- Takes torque from a slipping gear inside a robot's hull to a wheel outside. It carries no wheel load.
- Datum: the hull's side face, outward positive.
- Gear: 8 mm bore, from −17 to −9. Its web, 2.5 mm thick at the outer end, is squeezed between two friction washers, 8 x 16 x 1. Inside these follow a plate with a two-flat hole (8 mm, 6.4 across), three disc springs for an 8 mm shaft, and an M8 x 1 nut. They press with 750 N.
- Ball bearing, 10 mm bore, from −6.4 to −0.4, put on from outside.
- Seal lips for a 10 mm shaft up to 7.1 and beyond 33.6; a plain bush from 21.6 to 33.6.
- Wheel driver: hexagon hole, 8 mm across flats, from 37.2 to 45; it must be held on.
- Torque up to 1.4 N m; 120 N sideways at the gear.
- Sand and salt water outside. 400 a year.

Strength is easy here: even the full 1.4 N m in the 8 mm end would make only about 14 MPa. Wear under the seal lips and rust decide the material. 420 stainless can be hardened, so the tracks of seals and bush are induction hardened and ground. It can pit in salt water and needs a rinse after it.

A 16 mm collar backs the outer friction washer, since the 750 N needs something to press against. Its other side has a 12.5 mm step that touches only the bearing's inner ring. The bearing's seat is 10.01 mm. The rest of the shaft, out to the hexagon, is 9.97 mm, so the bearing slides over it freely.

The inner end is a 7.97 mm journal with two flats and an M8 x 1 thread. The flats hold the plate, so a slipping gear can't turn the nut. The outer end is a hexagon with an M4 thread in its face; a screw and washer there hold the driver on.

CAD program (FreeCAD, mm):

```python
"""Drive axle. z counts outward from the robot's middle; the hull's side face, the brief's datum, is at z = 59."""

import math

import FreeCAD as App
import Part
from FreeCAD import Vector


def stepped(*steps, start=0.0):
    """The (radius, z) corners of a turned outline. A step is diameter, length and the chamfers at its two ends."""
    points, z = [], start
    for d, length, first, last in steps:
        r, end = d / 2, z + length
        points += [(r - first, z), (r, z + first)] if first else [(r, z)]
        points += [(r, end - last), (r - last, end)] if last else [(r, end)]
        z = end
    return points


THREAD = {2: 0.4, 2.5: 0.45, 3: 0.5, 4: 0.7, 5: 0.8, 6: 1.0}  # ISO coarse pitches
PLAY = 0.03  # a running fit of metal in metal; it comes off the shaft
PINION_W, PINION_OUT = 8, 4  # its width, and how far it stands from the gear head's face
DRIVE_FACE = 38
HALF_W = 59
SPIGOT_L = 6.4
SHAFT_D, HEX_AF, HEX_D = 10, 8, 9
BEARING_W = 6
BEARING_X = HALF_W - SPIGOT_L
WHEEL_BUSH_L = 20
WIPER_SEAT = 3.2
THRUST_X, THRUST_T, END_FLOAT = 68.6, 1, 0.1
NAVE_X = THRUST_X + THRUST_T + END_FLOAT
NAVE_L = WHEEL_BUSH_L + 2 * WIPER_SEAT
NAVE_END = NAVE_X + NAVE_L
GEAR_X, GEAR_W, GEAR_RECESS, LINING_T = DRIVE_FACE + PINION_OUT, PINION_W, (18, 5.5), 1
JOURNAL_D, JOURNAL_FLATS, SLIP_D, SLIP_PLATE_T = 8, 6.4, 16, 1.5
SLIP_SPRINGS = 3
SLIP_FITTED = 1.06
SLIP_NUT_T = 4
SLIP_PLATE_X = GEAR_X + GEAR_RECESS[1] - LINING_T - SLIP_PLATE_T
SLIP_NUT_X = SLIP_PLATE_X - SLIP_SPRINGS * SLIP_FITTED - SLIP_NUT_T
CORE_X = NAVE_END + END_FLOAT
CORE_L = 7.8
AXLE_X, AXLE_END, AXLE_COLLAR_X = SLIP_NUT_X - 1, CORE_X + CORE_L - 0.2, GEAR_X + GEAR_W + LINING_T
AXLE_FLATS_END = SLIP_PLATE_X + SLIP_PLATE_T + 0.6
SEAT_D = SHAFT_D + 0.01  # m5 under the inner ring; the seal runs on a smaller diameter, which the ring passes freely
AXLE_OUT = stepped((JOURNAL_D - PLAY, AXLE_COLLAR_X - AXLE_X, 0.6, 0), (SLIP_D, BEARING_X - 0.3 - AXLE_COLLAR_X, 0.2, 0.2), (12.5, 0.3, 0, 0), (SEAT_D, BEARING_W, 0, 0),
                   (SHAFT_D - PLAY, CORE_X - BEARING_X - BEARING_W, 0, 0.25), (HEX_D, AXLE_END - CORE_X, 0, 0.5), start=AXLE_X)


def half_section(outside):
    """What is revolved about z: between a turned outline and the axis."""
    corners = outside + [(0, outside[-1][1]), (0, outside[0][1])]
    # drawn towards +y, so that the seam falls where the flats are milled
    points = [Vector(0, r, z) for r, z in corners]
    return Part.Face(Part.makePolygon(points + points[:1]))


def tapped(d, depth):
    """A blind tapped hole down from z = 0, with the core hole that runs on under the thread."""
    core, end = (d - THREAD[d]) / 2, depth + 1.6 * THREAD[d]
    section = half_section([(core, -end), (core, -depth), (d / 2, -depth), (d / 2, 0)])
    return section.revolve(Vector(0, 0, 0), Vector(0, 0, 1), 360)


def beside_flats(d, flats, length):
    """What is milled off a shaft for two flats."""
    width = flats - PLAY
    kept = Part.makeBox(2 * d, width, length, Vector(-d, -width / 2, 0))
    return Part.makeCylinder(d / 2 + 1, length).cut(kept)


def beside_hexagon(flats, length):
    """What is milled off a shaft for a hexagon."""
    r = (flats - PLAY) / 2 / math.cos(math.radians(30))
    corners = [Vector(r * math.cos(math.radians(60 * i)), r * math.sin(math.radians(60 * i)), 0) for i in range(6)]
    kept = Part.Face(Part.makePolygon(corners + corners[:1])).extrude(Vector(0, 0, length))
    return Part.makeCylinder(flats, length).cut(kept)


TAP_DEPTH = {"lid": 6.2, "rail": 5.8, "post": 6, "flange": 5.3, "panel": 8.6, "chin": 5, "bezel": 3.1, "camera": 3.7, "port": 4.8, "radio": 4.3, "mast": 4.2, "axle": 7.7, "motor": 4}

axle = half_section(AXLE_OUT).revolve(Vector(0, 0, 0), Vector(0, 0, 1), 360)
axle = axle.cut(beside_flats(JOURNAL_D, JOURNAL_FLATS, AXLE_FLATS_END - AXLE_X).translated(Vector(0, 0, AXLE_X)))
axle = axle.cut(beside_hexagon(HEX_AF, CORE_L).translated(Vector(0, 0, CORE_X)))
axle = axle.cut(tapped(4, TAP_DEPTH["axle"]).translated(Vector(0, 0, AXLE_END)))

result = axle.removeSplitter()
Part.show(result)
```
